Design the rotating top of a drone's lift motor. It joins shaft, magnet ring and propeller, and must also cool the coils. Heights are from the shaft's flange face, upward.

- Shaft: flange 50 mm across with a 12 mm spigot, 45 mm long, which must also guide a propeller hub 40 mm thick. Four M6 screws at (±13, ±13) mm pass through the hub into the flange; two M5 at ±19 mm hold this part when the hub is off.
- Blade bolts: their M10 ends, with nuts, hang under the hub to -7.4 mm, 62 mm from the axis on both sides, in line with the two M5.
- Steel magnet ring: top face at -16 mm, 166 mm outside, 150 mm bore, eight M4 threads on a 158 mm circle.
- Coils: 142 mm across, tops at -18 mm; air can rise between them. Their core is 148 mm across and ends at -23 mm.
- Peak torque 48 N m, thrust 736 N, up to 2500 rpm.
- Spray falls on it from above, and it runs hot.

Yearly need: 4,000.

Cooling and torque meet in one piece here, so I make the bell a fan. Die casting in A380 gives thin vanes and a closed deck in one shot at 4,000 a year.

The deck is 2.5 mm thick and keeps spray off the coils. It is dished to -8 mm, which leaves 0.6 mm under the blade bolts. Under it, 24 vanes throw the air out through a 7.5 mm gap between the magnet ring and a lip 190 mm across. Every third vane carries a screw boss and a pilot lug. The lugs are turned to 150.03 mm and press into the ring's bore. Aluminium grows more than steel, so heat tightens the fit.

Eight M4 screws share the torque: 48 / 0.079 / 8 = 76 N each. A 7 mm web lies between shaft flange and hub, and twelve gussets stiffen the step down to the deck. Ring seat and shaft seat are turned in one chucking, so they run true to each other.

The part in CadQuery (millimetres):

```python
"""Motor bell. The shaft's flange face lies at Z = 130."""

import cadquery as cq

MOTOR_R = 83
LIP_R = 95
RING_TOP = 114
BELL_TOP = 137
FLANGE_Z = 130
COLLAR_R = 75
RING_SCREW_R = 79
RING_SCREWS = 8
PILOT_H = 3.5
BELL_DECK, BELL_DISH, BELL_WALL, VANES, BELL_GUSSETS = 124, 2, 2.5, 24, 12
SPIGOT_D, HUB_SCREW, BELL_SCREW = 12, 13, 19
SMALL_LEAD_IN = 0.5


def turned(points):
    """The profile through points (radius, height) or (radius, height, corner radius) revolved about Z."""
    profile = cq.Sketch().face(cq.Wire.makePolygon([cq.Vector(p[0], p[1], 0) for p in points], close=True))
    for p in points:
        if len(p) > 2:
            profile = profile.reset().vertices(cq.selectors.NearestToPointSelector((p[0], p[1], 0))).fillet(p[2])
    return cq.Workplane("XZ").placeSketch(profile.reset()).revolve(360, (0, 0, 0), (0, 1, 0))


def downward(z):
    """A workplane at height z that extrudes towards the base."""
    return cq.Workplane(cq.Plane(origin=(0, 0, z), xDir=(1, 0, 0), normal=(0, 0, -1)))


def around(body, count, start=0):
    return body.newObject([body.val().rotate((0, 0, 0), (0, 0, 1), start + 360 * k / count) for k in range(count)])


PILOT_Z, PILOT_R = RING_TOP - PILOT_H, COLLAR_R + 0.015


def bell_casting(stock=0.5):
    """A closed deck with a radial fan under it: air enters through the base, rises between the coils and leaves between magnet ring and lip.
    Every third vane has a boss for a screw and a lug of the pilot, which lies inside the steel ring, so that heat tightens it."""
    top, under, foot = BELL_DECK - BELL_DISH, BELL_DECK - BELL_WALL, RING_TOP - stock
    side = [(44, top - 1), (50, foot), (MOTOR_R + 2, foot), (LIP_R - 1, under - 1.5), (LIP_R - 1, under + 1), (74, under + 1), (69, top - 1)]
    blade = downward(under + 1).center((40 + LIP_R) / 2, 0).rect(LIP_R - 40, 2.4).extrude(under + 1 - foot, taper=1.5)
    vane = cq.Workplane("XZ").polyline(side).close().extrude(2, both=True).intersect(blade)
    gusset = (
        cq.Workplane("XZ")
        .polyline([(43, top - 1), (54, top - 1), (45, BELL_TOP - 4), (41.5, BELL_TOP - 4)])
        .close()
        .extrude(3, both=True)
        .intersect(
            cq.Workplane("YZ")
            .polyline([(-2.2, top - 1), (2.2, top - 1), (1.8, BELL_TOP - 4), (-1.8, BELL_TOP - 4)])
            .close()
            .extrude(60)
        )
    )
    lug_in, lug_out = COLLAR_R - 3, COLLAR_R + stock + 0.4
    lug = (
        downward(under)
        .center((lug_in + lug_out) / 2, 0)
        .placeSketch(cq.Sketch().rect(lug_out - lug_in, 8.4).vertices().fillet(1).reset())
        .extrude(under - PILOT_Z, taper=1.5)
    )
    bosses = (
        downward(under + 1)
        .polarArray(RING_SCREW_R, 0, 360, RING_SCREWS)
        .circle(9 / 2)
        .extrude(under + 1 - foot, taper=2)
    )
    deck = turned([(SPIGOT_D / 2 - stock, FLANGE_Z - stock), (27, FLANGE_Z - stock), (29, BELL_TOP - 4.5), (39, BELL_TOP - 4.5, 2),
                   (43, under - BELL_DISH, 3), (69, under - BELL_DISH), (74, under), (LIP_R, under), (LIP_R - 0.2, BELL_DECK, 1.5),
                   (73, BELL_DECK), (68, top), (46, top, 2), (42, BELL_TOP + stock, 3), (SPIGOT_D / 2 - stock - 0.3, BELL_TOP + stock)])
    return (
        deck
        .union(around(vane, VANES))
        .union(around(lug, RING_SCREWS))
        .union(bosses)
        .union(around(gusset, BELL_GUSSETS, 180 / BELL_GUSSETS))
    )


BELL_SUNK = 0.2

bell = (
    bell_casting()
    .cut(turned([(PILOT_R - SMALL_LEAD_IN, PILOT_Z), (PILOT_R, PILOT_Z + SMALL_LEAD_IN), (PILOT_R, RING_TOP), (LIP_R, RING_TOP), (LIP_R, PILOT_Z)]))
    .cut(turned([(0, RING_TOP), (30, RING_TOP), (30, FLANGE_Z), (SPIGOT_D / 2, FLANGE_Z), (SPIGOT_D / 2, BELL_TOP), (50, BELL_TOP),
                 (50, BELL_TOP + 1), (0, BELL_TOP + 1)]))
)

result = (
    bell
    .copyWorkplane(cq.Workplane("XY", origin=(0, 0, BELL_TOP)))
    .rarray(2 * HUB_SCREW, 2 * HUB_SCREW, 2, 2)
    .hole(6.4)
    .copyWorkplane(cq.Workplane("XY", origin=(0, 0, BELL_DECK)))
    .polarArray(RING_SCREW_R, 0, 360, RING_SCREWS)
    .hole(4.3)
    .copyWorkplane(cq.Workplane("XY", origin=(0, 0, BELL_TOP)))
    .pushPoints([(-BELL_SCREW, 0), (BELL_SCREW, 0)])
    .cskHole(5.3, 11.2 + 2 * BELL_SUNK, 90)
)
```
